- Job: closes the left side of a small drive axle's gear case and carries the left wheel's bearing.
- Datum: axle at the centre seam; x rear, y up, z right; mm.
- Right shell, z = 0: drum recess 38.9 across and 1.3 deep; screw holes with 4.2 × 1.1 recesses at (−7.3, 22.3), (−13.5, −19.3), (30.5, −13.8), (30.5, −3) and (−42.3, 0). Screws reach z = −7, the last one z = −6.5. Its gear case is open at the seam, back to x = 34.5 and within 13.5 of the countershaft at (13.5, 18), where the drum's wall is cut away for the counter gear.
- Differential: turns within 16.5 of the axle left of the seam; its gear, 17.8 in radius, stays right of it.
- Bushes on the axle: 13.26 across, 12 across its flats, to z = −27.4; 7.06 across, 6.2 across its flats, flange at z = −50.5.
- Motor housing: barrel of radius 14.8 about (26.5, 21.9), with a 7 mm wire slot that faces forward and 17 degrees down, open at z = 0, to be shut for 3 mm. Its roof has corners of radius 3.1 about (13.2, 33.8) and (39.8, 33.8).
- Car: 5 mm pivot pin at (−42.3, 0), z = −21 to −30.5; 5 mm strut eye at (12.4, 6), z = −32.2 to −40.6, with 5 N.
- Dusty floors. 100,000 yearly.

This shell has to locate, seal and take the screws, and still leave space for the motor beside it. It is moulded in ABS and drawn along the axle, without slides.

A lip 0.85 mm thick and 1.2 mm high enters the right drum and makes a stepped path against grit. It is left out where the counter gear passes. Hollow spigots round the five screws locate the halves, and together with the bosses behind them give the four case screws about 8 mm of plastic.

The drum and the motor's barrel would overlap: their radii add up to 35.1 mm, but their axes are only 34.4 mm apart. So the drum is scooped out round the barrel, with a wall kept behind the scoop. A 1.5 mm flange closes the right shell's gear case, and a small tongue shuts the mouth of the wire slot.

The ribbed cone, keyed bush seats, half arm, pivot bore and strut pin take the wheel and car loads.

The model, in CadQuery:

```python
"""Left shell."""

from math import acos, atan2, copysign, cos, degrees, hypot, radians, sin, tan
import cadquery as cq


def polar(radius, angle, about=(0, 0)):
    return about[0] + radius * cos(radians(angle)), about[1] + radius * sin(radians(angle))


WALL = 1.8
DRAFT = 0.75  # degrees
SLOPE = tan(radians(DRAFT))
BORE_DRAFT = 0.5  # degrees, on the polished pins of bores that guide
EDGE_R, CORNER_R = 1, 1.5
ROOT_R = 0.6  # inside corners
LEAD_IN = 0.3
GAP = 0.1  # between mouldings that lie side by side
FIT = 0.2  # on the diameter of a spigot or lip
MODULE, FINAL_MODULE = 0.5, 0.6  # first and second stage
PINION_TEETH, WHEEL_TEETH, COUNTER_TEETH, FINAL_TEETH = 10, 44, 17, 58
AXLE = (0, 0)
COUNTER_ANGLE, MOTOR_ANGLE = 53, 17
COUNTER = polar(FINAL_MODULE * (COUNTER_TEETH + FINAL_TEETH) / 2, COUNTER_ANGLE)
MOTOR = polar(MODULE * (PINION_TEETH + WHEEL_TEETH) / 2, MOTOR_ANGLE, COUNTER)
PIVOT = (-42.3, 0)
DRUM_R, DRUM_Z = 20.3, 25
LIP_W, LIP_H = 0.85, 1.2
SADDLE, SADDLE_R = (13, 18), 4
FLANGE_T = 1.5
LOBE_R = 13.5
HEEL, HEEL_R = (30.5, -13.8), 4  # lower rear corner of the gear case
CONE_R, TIP_R, TIP_Z, CONE_BLEND_R = 9, 5.3, 50.5, 2.5
RIB_R, RIB_T, RIB_ANGLES = 14, 1.7, (90, 180, 270)
BRACE_R, BRACE_H = 8.5, 4.5  # ribs inside the drum, which tie the cone to its wall
SEAT_D, SEAT_Z = 13.2, 27.4  # for the carrier's bush
THROAT_Z, LEDGE = 43.5, 0.7  # where the bush's seat begins, and the steps in the cone
ARM_T, ARM_Z = 3.2, 24.7
SPINE_H, SPINE_Z = 7, 1.6
BAR_D, BAR_Z = 9.2, 30.3
BAR_BORE, BAR_BORE_L = 5.1, 10  # at the floor, alike at both ends, for the car's 5 mm pivot pins
COLLAR_D, COLLAR_Z = 13.2, 1.9
GUSSET_T, GUSSET_Z = 1.2, 5
STUD_AT, STUD_ANGLE = 13.8, 26  # the pins for the car's spring struts
STUD = polar(STUD_AT, STUD_ANGLE)
STUD_D, STUD_Z = 4.9, 40.8
STUD_FOOT_D, STUD_FOOT_Z, STUD_RIB_R = 5.6, 32, 18.8
CASE_SCREW = (2.6, 10)
BAR_SCREW = (2.2, 9.5)  # its head passes the pivot bar's bore
STUD_SCREW = (2.3, 8)
PILOT = 0.8  # of the screw's diameter
BOSS_D, BOSS_Z = 6.2, 10.2
TOP_BOSS = polar(23.5, 108)
CHIN_BOSS = polar(23.5, 235)
BACK_BOSS = (HEEL[0], -3)
CASE_SCREWS = (TOP_BOSS, CHIN_BOSS, HEEL, BACK_BOSS)
SEAM_SCREWS = [(centre, CASE_SCREW) for centre in CASE_SCREWS] + [(PIVOT, BAR_SCREW)]
SPIGOT_D, SPIGOT_H = 4, 1
COVER_WALL = 1.5
BARREL_R = 14.8
ROOF_H = 15
ROD_R, ROD_PITCH = 3.1, 26.6
RODS = [(MOTOR[0] + side * ROD_PITCH / 2, MOTOR[1] + ROOF_H - ROD_R) for side in (1, -1)]
HAUNCH = (8.5, 6)  # where the roof's sides run into the barrel
NOTCH_W, NOTCH_Z = 6.2, -29.3  # the leads' way out, open to the seam and hidden by the left shell
TONGUE_Z = -3  # the left shell shuts the notch's mouth
CAN_FLATS = 18.3
HUB_BUSH_AF = 12
BUSH_SEAT_D = 7
BUSH_AF = 6.2
LEAD_D = 2.8


def belt_line(*circles):
    """The outline of a belt laid counter-clockwise round circles, each (centre, radius)."""
    pairs = list(zip(circles, circles[1:] + circles[:1]))
    normals = [degrees(atan2(b[1] - a[1], b[0] - a[0]) - acos((ra - rb) / hypot(b[0] - a[0], b[1] - a[1]))) for (a, ra), (b, rb) in pairs]
    centre, radius = circles[0]
    belt = cq.Workplane("XY").moveTo(*polar(radius, normals[-1], centre))
    for ((a, ra), (b, rb)), before, normal in zip(pairs, normals[-1:] + normals[:-1], normals):
        middle = before + (normal - before) % 360 / 2
        belt = belt.threePointArc(polar(ra, middle, a), polar(ra, normal, a)).lineTo(*polar(rb, normal, b))
    return belt.close()


def drafted(start, end, *circles, edge=0):
    """A prism on the belt line of the circles, from z = start, narrowing by the draft to z = end, where its edge may be rounded."""
    height = abs(end - start)
    if len(circles) == 1:
        (centre, radius), = circles
        solid = cq.Workplane(obj=cq.Solid.makeCone(radius, radius - SLOPE * height, height, cq.Vector(*centre, 0)))
    else:
        solid = belt_line(*circles).extrude(height, taper=DRAFT)
    if edge:
        solid = solid.faces(">Z").edges().fillet(edge)
    return (solid if end > start else solid.mirror("XY")).translate((0, 0, start))


def socket(floor, mouth, *circles):
    """A drafted hollow that has the circles' size at its floor."""
    return drafted(mouth, floor, *((centre, radius + SLOPE * abs(mouth - floor)) for centre, radius in circles))


def flats(start, end, across):
    """What two drafted flats take off a round seat on the axle; they lie so far apart at z = start."""
    slab = drafted(start, end, *(((side * across, 0), across / 2) for side in (1, -1)))
    return cq.Workplane("XY", origin=(0, 0, start)).circle(across).extrude(end - start).cut(slab)


def turned(*points):
    """The solid of revolution about z of a polygon of (radius, z)."""
    return cq.Workplane("XZ").polyline(points).close().revolve(360, (0, 0), (0, 1))


def guide_bore(centre, diameter, floor, mouth):
    """A bore that has its diameter at z = floor and the least draft, with a lead-in at its mouth."""
    r, lead = diameter / 2 + tan(radians(BORE_DRAFT)) * (abs(mouth - floor) - LEAD_IN), copysign(LEAD_IN, floor - mouth)
    return turned((0, floor), (diameter / 2, floor), (r, mouth + lead), (r + LEAD_IN, mouth), (0, mouth)).translate((*centre, 0))


def spigot(centre):
    """A hollow peg round a screw, which locates the next moulding."""
    return turned((0, 0), (SPIGOT_D / 2, 0), (SPIGOT_D / 2 - GAP, SPIGOT_H), (0, SPIGOT_H)).translate((*centre, 0))


def pilot_hole(centre, screw, mouth, depth):
    """A blind hole for a tapping screw, with a lead-in; the depth's sign gives its way along z."""
    r, lead = PILOT * screw[0] / 2 + SLOPE * screw[1] / 3, copysign(LEAD_IN, depth)
    return turned((0, 0), (r + LEAD_IN, 0), (r, lead), (r - SLOPE * abs(depth), depth), (0, depth)).translate((*centre, mouth))


def fin(angle, thickness, start, *edge, about=AXLE):
    """A drafted radial rib from z = start, whose free edge runs through (radius, z) points."""
    reach, end = max(r for r, _ in edge), edge[-1][1]
    blade = drafted(start, end, (AXLE, thickness / 2), (polar(reach + thickness, angle), thickness / 2))
    return blade.intersect(turned((0, start), (edge[0][0], start), *edge, (0, end))).translate((*about, 0))


def gear_box():
    """The square-backed lower part of the gear case."""
    return [(centre, HEEL_R) for centre in ((0, HEEL[1]), HEEL, (HEEL[0], MOTOR[1]))]


def roof(grow=0.0):
    haunches = [(MOTOR[0] + side * HAUNCH[0], MOTOR[1] + HAUNCH[1]) for side in (-1, 1)]
    return [(centre, ROD_R + grow) for centre in RODS + haunches]


def shell_limbs():
    """What both shells carry: half of the arm and the pivot bar, an axle cone and a spring pin."""
    root, foot = DRUM_Z - CORNER_R, CONE_R + CONE_BLEND_R
    cone = (
        cq.Sketch()
        .polygon([(0, root), (foot, root), (foot, DRUM_Z), (CONE_R, DRUM_Z), (TIP_R, TIP_Z), (0, TIP_Z), (0, root)])
        .vertices(cq.selectors.NearestToPointSelector((CONE_R, DRUM_Z, 0)))
        .fillet(CONE_BLEND_R)
    )
    limbs = (
        cq.Workplane("XZ")
        .placeSketch(cone)
        .revolve(360, (0, 0), (0, 1))
        .union(drafted(0, ARM_Z, (PIVOT, ARM_T / 2), (AXLE, ARM_T / 2), edge=EDGE_R / 2))
        .union(drafted(0, SPINE_Z, (PIVOT, SPINE_H / 2), (AXLE, SPINE_H / 2), edge=EDGE_R / 2))
        .union(drafted(0, BAR_Z, (PIVOT, BAR_D / 2), edge=EDGE_R / 2))
        .union(drafted(0, COLLAR_Z, (PIVOT, COLLAR_D / 2), edge=EDGE_R / 2))
    )
    for angle in (90, 270):
        limbs = limbs.union(fin(angle, GUSSET_T, 0, (COLLAR_D / 2 - EDGE_R / 3, COLLAR_Z), (BAR_D / 2 - EDGE_R / 3, GUSSET_Z), about=PIVOT))
    for angle in RIB_ANGLES:
        limbs = limbs.union(fin(angle, RIB_T, root, (RIB_R, DRUM_Z), (TIP_R - LEAD_IN, TIP_Z - EDGE_R)))
    return (
        limbs.union(drafted(root, STUD_FOOT_Z, (STUD, STUD_FOOT_D / 2)))
        .union(drafted(STUD_FOOT_Z, STUD_Z, (STUD, STUD_D / 2)))
        .union(fin(STUD_ANGLE, RIB_T, root, (STUD_RIB_R, DRUM_Z), (STUD_AT + STUD_D / 2, STUD_FOOT_Z - GAP)))
        .cut(pilot_hole(STUD, STUD_SCREW, STUD_Z, -STUD_SCREW[1] - 1))
        .cut(guide_bore(PIVOT, BAR_BORE, BAR_Z - BAR_BORE_L, BAR_Z))
    )


def axle_way():
    """The hollow of a cone, with a keyed seat for a bush at each end."""
    seat, bush, floor = SEAT_D / 2, BUSH_SEAT_D / 2, DRUM_Z - WALL
    bore = turned((0, floor - 1), (seat + LEAD_IN, floor - 1), (seat + LEAD_IN, floor), (seat, floor + LEAD_IN), (seat - SLOPE * (SEAT_Z - floor), SEAT_Z), (seat - LEDGE, SEAT_Z),
                  (bush + LEDGE, THROAT_Z), (bush - SLOPE * (TIP_Z - THROAT_Z), THROAT_Z), (bush, TIP_Z - LEAD_IN), (bush + LEAD_IN, TIP_Z), (0, TIP_Z))
    return bore.cut(flats(floor, SEAT_Z, HUB_BUSH_AF + FIT)).cut(flats(TIP_Z, THROAT_Z, BUSH_AF + FIT))


def braces():
    floor = DRUM_Z - WALL
    return [drafted(floor + GAP, floor - BRACE_H, *((polar(r, angle), GUSSET_T / 2) for r in (BRACE_R, DRUM_R - WALL))) for angle in RIB_ANGLES]


def stud_core():
    """Cores a spring pin's foot out from inside the drum."""
    return drafted(DRUM_Z - WALL - 1, STUD_FOOT_Z - WALL, (STUD, STUD_FOOT_D / 2 - COVER_WALL))


def lead_notch(end, less=0.0):
    """Runs from the seam along the barrel's front, toward the countershaft from the motor's axis."""
    ends = [(polar(r, MOTOR_ANGLE + 180, MOTOR), NOTCH_W / 2 - SLOPE * NOTCH_Z - less) for r in (CAN_FLATS / 2, BARREL_R + GAP)]
    return drafted(0, end, *ends, edge=LEAD_D / 2)


def left_room():
    inside = drafted(0, WALL - DRUM_Z, (AXLE, DRUM_R - WALL), (SADDLE, SADDLE_R - WALL), edge=ROOT_R)
    return inside.cut(socket(0, -DRUM_Z, (MOTOR, BARREL_R + GAP + WALL)))


shell = drafted(0, -DRUM_Z, (AXLE, DRUM_R), (SADDLE, SADDLE_R), edge=CORNER_R)
shell = shell.union(shell_limbs().mirror("XY"))

# The flange closes the right shell's middle section
shell = shell.union(drafted(0, -FLANGE_T, *gear_box(), edge=EDGE_R / 2))
shell = shell.union(drafted(0, -FLANGE_T, (COUNTER, LOBE_R), edge=EDGE_R / 2))
for centre in (TOP_BOSS, CHIN_BOSS):
    shell = shell.union(drafted(0, -BOSS_Z, (centre, BOSS_D / 2), (AXLE, BOSS_D / 2), edge=EDGE_R / 2))
for centre in (HEEL, BACK_BOSS):
    shell = shell.union(drafted(0, -BOSS_Z, (centre, BOSS_D / 2), edge=EDGE_R / 2))
shell = shell.cut(socket(0, -DRUM_Z, (MOTOR, BARREL_R + GAP)))
shell = shell.cut(socket(0, -2 * FLANGE_T, *roof(GAP)))

# The tongue in the motor housing's notch
shell = shell.union(lead_notch(TONGUE_Z, GAP).cut(socket(0, TONGUE_Z, (MOTOR, BARREL_R - WALL))))

# Hollows
shell = shell.cut(left_room()).cut(axle_way().mirror("XY")).cut(stud_core().mirror("XY"))
for brace in braces():
    shell = shell.union(brace.mirror("XY"))
shell = shell.cut(socket(-BOSS_Z, BAR_BORE_L - BAR_Z, (PIVOT, BAR_SCREW[0])))
for centre, screw in SEAM_SCREWS:
    shell = shell.union(spigot(centre))
    shell = shell.cut(pilot_hole(centre, screw, SPIGOT_H, WALL - BOSS_Z - SPIGOT_H))

# The lip enters the right drum, except at the gear window
window = cq.Workplane("XY").moveTo(*COUNTER).circle(LOBE_R + 2 * WALL).extrude(LIP_H)
lip = cq.Workplane("XY").circle(DRUM_R - WALL + LIP_W).circle(DRUM_R - WALL).extrude(LIP_H).cut(window)

result = shell.union(lip)
```
